- Carries a stabilised camera head on three sprung legs.
- Datum: the head's flat seat, 104 mm across. Its stem points down; the M72 × 2 thread runs from 4 to 20 mm below the seat.
- A nut 100 mm across and 13 mm high, with six notches round its edge, clamps the stem from below. A hook spanner must reach it.
- A 6 mm key pin stands 4 mm out of the seat, 45 mm off the axis, 91° anticlockwise from one leg, seen from above.
- The legs are 16 mm rods on a 95 mm radius, 120° apart, with M8 threads in their ends. A 20 mm sleeve round each carries the plate, and the rod stands 6 mm above it.
- Load: 17 kg and a tipping moment of 26 N m.
- Outdoors. 40 a year.

The stem's thread decides the middle. It starts 4 mm below the seat and ends at 20 mm, and the nut takes 13 mm, so the clamped plate must be 4 to 7 mm thick. I make it 5 mm.

The legs want more depth, so the disc is 220 mm across and 18 mm thick, and milled out 13 mm deep from below. The nut disappears into this hollow. A 6 mm rim and three bosses, 32 mm wide, remain.

Behind an unbroken rim, a flat hook spanner couldn't turn the nut: the nut ends level with the rim, which would block the handle over the nut's whole 13 mm. So the rim is cut away 10 mm deep from below, over 90° between the two bosses beside the key hole. That gives a handle up to 10 mm thick the 60° from notch to notch and leaves 30° for its width, and the stress worked out below doesn't count on the rim.

Each boss has a 16.05 mm socket, 6 mm deep, that centres its rod, and an M8 screw from above with its head sunk 5 mm. That leaves 7 mm of metal between.

The worst leg carries about 240 N, 43 mm outside the seat's edge. There a 32 mm strip of the 5 mm web would see 77 MPa, low for 6061-T6. It is turned first, since seat and bore share an axis.

The part in FreeCAD (millimetres):

```python
"""Head plate, drawn upward from its underside: the head's seat is its top, at z = 18, and one leg lies toward x."""

import FreeCAD as App
import Part
from FreeCAD import Vector
from math import cos, radians, sin, sqrt

Z = Vector(0, 0, 1)
CLEAR = {3: 3.4, 4: 4.5, 5: 5.5, 6: 6.6, 8: 9}
LEAD_IN = 0.5
LEG_R = 95
LEG_ANGLE = -36
LEG_ROD_D = 16
LEG_ROD_SEAT = 6
HEAD_PLATE_D = 220
HEAD_PLATE_T = 18
HEAD_PLATE_WEB = 5
MOUNT_THREAD, MOUNT_KEY_R = 72, 45  # keyed flat film mount with castle nut
SOCKET_ANGLE = -125


def polar(r, angle, z=0):
    return Vector(r * cos(radians(angle)), r * sin(radians(angle)), z)


def circle_of(pcd, count, start=0, z=0):
    return [polar(pcd / 2, start + k * 360 / count, z) for k in range(count)]


def bore(d, start, way, depth):
    return Part.makeCylinder(d / 2, depth, start, way)


def counterbore(d, start, way, sunk, depth):
    head = bore({3: 6.5, 4: 8, 5: 10, 6: 11, 8: 15}[d], start, way, sunk)
    return bore(CLEAR[d], start, way, depth).fuse(head)


def turned(profile):
    """Revolves corners (diameter, z) about z."""
    points = [Vector(d / 2, 0, z) for d, z in profile]
    face = Part.Face(Part.makePolygon(points + points[:1]))
    return face.revolve(Vector(0, 0, 0), Z, 360)


def arc(a, b, c):
    return Part.Arc(a, b, c).toShape()


def pocket(rim, boss_r, fillet_r, depth):
    """The hollow inside the rim, around three round-ended bosses that run into the rim with fillets."""
    tip = Vector(LEG_R - 18, 0, 0)
    boss = tip + Vector(boss_r, 0, 0)

    # the fillet touches the rim and the round end of the boss
    x = ((rim - fillet_r) ** 2 - (boss_r + fillet_r) ** 2 + boss.x ** 2) / (2 * boss.x)
    centre = Vector(x, sqrt((rim - fillet_r) ** 2 - x ** 2), 0)
    on_rim = centre * (rim / (rim - fillet_r))
    on_boss = boss + (centre - boss) * (boss_r / (boss_r + fillet_r))
    middle = centre + (on_rim + on_boss - centre * 2).normalize() * fillet_r
    low_rim, low_boss, low_middle = [Vector(p.x, -p.y, 0) for p in (on_rim, on_boss, middle)]
    next_rim = App.Rotation(Z, 120).multVec(low_rim)

    third = [
        arc(low_rim, low_middle, low_boss),
        arc(low_boss, tip, on_boss),
        arc(on_boss, middle, on_rim),
        arc(on_rim, polar(rim, 60), next_rim),
    ]
    edges = [e.rotated(Vector(0, 0, 0), Z, 120 * k) for k in range(3) for e in third]
    return Part.Face(Part.Wire(edges)).extrude(Z * depth)


hollow, rim = HEAD_PLATE_T - HEAD_PLATE_WEB, HEAD_PLATE_D / 2 - 6
plate = turned([
    (MOUNT_THREAD + 0.4, 0),
    (HEAD_PLATE_D - 2 * LEAD_IN, 0),
    (HEAD_PLATE_D, LEAD_IN),
    (HEAD_PLATE_D, HEAD_PLATE_T - 5),
    (HEAD_PLATE_D - 10, HEAD_PLATE_T),
    (MOUNT_THREAD + 0.4 + 2 * LEAD_IN, HEAD_PLATE_T),
    (MOUNT_THREAD + 0.4, HEAD_PLATE_T - LEAD_IN),
])
plate = plate.cut(pocket(rim, 16, 8.5, hollow))

gap = Part.makeBox(HEAD_PLATE_D, HEAD_PLATE_D, 10)  # its corner on the axis spans 90 degrees between two bosses
gap.rotate(Vector(0, 0, 0), Z, 15)
plate = plate.cut(gap)  # gap in the rim for the hook spanner's handle

for p in circle_of(2 * LEG_R, 3):
    plate = plate.cut(bore(LEG_ROD_D + 0.05, p, Z, LEG_ROD_SEAT))
    plate = plate.cut(counterbore(8, p + Z * HEAD_PLATE_T, Z * -1, 5, HEAD_PLATE_T))
plate = plate.cut(bore(6.1, polar(MOUNT_KEY_R, SOCKET_ANGLE + 180 - LEG_ANGLE, HEAD_PLATE_T), Z * -1, HEAD_PLATE_WEB))

result = plate.removeSplitter()
Part.show(result)
```
